- This post is the fixed abutment of a toggle spring in a switch.
- Heights are from the outer face of the box wall, which is 1.5 mm thick and has an 8.2 mm locating hole. A 5 mm frame lies on the wall, its edge hollowed to 11.1 mm radius about the post's axis.
- A flat rod, 9.5 mm wide and 3 mm thick, carries the spring. It slides through the post with its centre line at 12 mm, and swings 11.6 degrees to either side in the plane of the wall.
- The spring pushes a washer, 20 mm across with a 10.5 mm bore, against the post. The washer must stay 11 mm from the post's axis at every angle.
- Thrust is 175 to 335 N, for 8,000 operations.
- A fuse passes over the post at 29 mm.
- Greased, in a dry hall. Make 1,500 a year.

The spring's seat has to keep its distance while the rod swings, and a round post does that by its shape: the washer touches a 22 mm cylinder 11 mm from its axis at any angle. A flat face would tip the washer and change the spring's length.

So it is turned from S235 bar, then cross-drilled. An 8 mm spigot, 1.5 mm long, places it in the wall, and it is welded to wall and frame.

The cross hole is 15 mm. At 11.6 degrees the rod's edge needs about 6.6 mm to each side where it leaves the hole, and 15 gives 7.3. A 13 mm hole would give only 6.3 and the rod would jam.

The post ends at 22 mm, so the washer has a land of over 2 mm both above and below the hole, and the fuse stays 7 mm away. Beside the hole 78 mm² of steel remains, and 335 N / 78 is 4 MPa in shear. The thrust comes from the side, so it bends the post too: even if the land above the hole took all of it, 10 mm above the hole's middle, 3,350 N·mm on a section modulus of 131 mm³ is 26 MPa, so plain mild steel will do.

CAD program (OpenSCAD, mm):

```openscad
// Spring post.

$fn = 96;

SHEET = 1.5;
ROD_Z = 12;
SPIGOT_D = 8;
POST_D = 22;
POST_HOLE = 15;
POST_TOP = ROD_Z + 10;
EDGE = 0.3;
eps = 0.01;

module turned_post() {
    rotate_extrude()
        polygon([
            [0, 0],
            [SPIGOT_D / 2, 0],
            [SPIGOT_D / 2, SHEET],
            [POST_D / 2, SHEET],
            [POST_D / 2, POST_TOP - EDGE],
            [POST_D / 2 - EDGE, POST_TOP],
            [0, POST_TOP]
        ]);
}

difference() {
    turned_post();
    translate([0, 0, ROD_Z])
        rotate([0, 90, 0])
            cylinder(d = POST_HOLE, h = POST_D + 2 * eps, center = true);
}
```
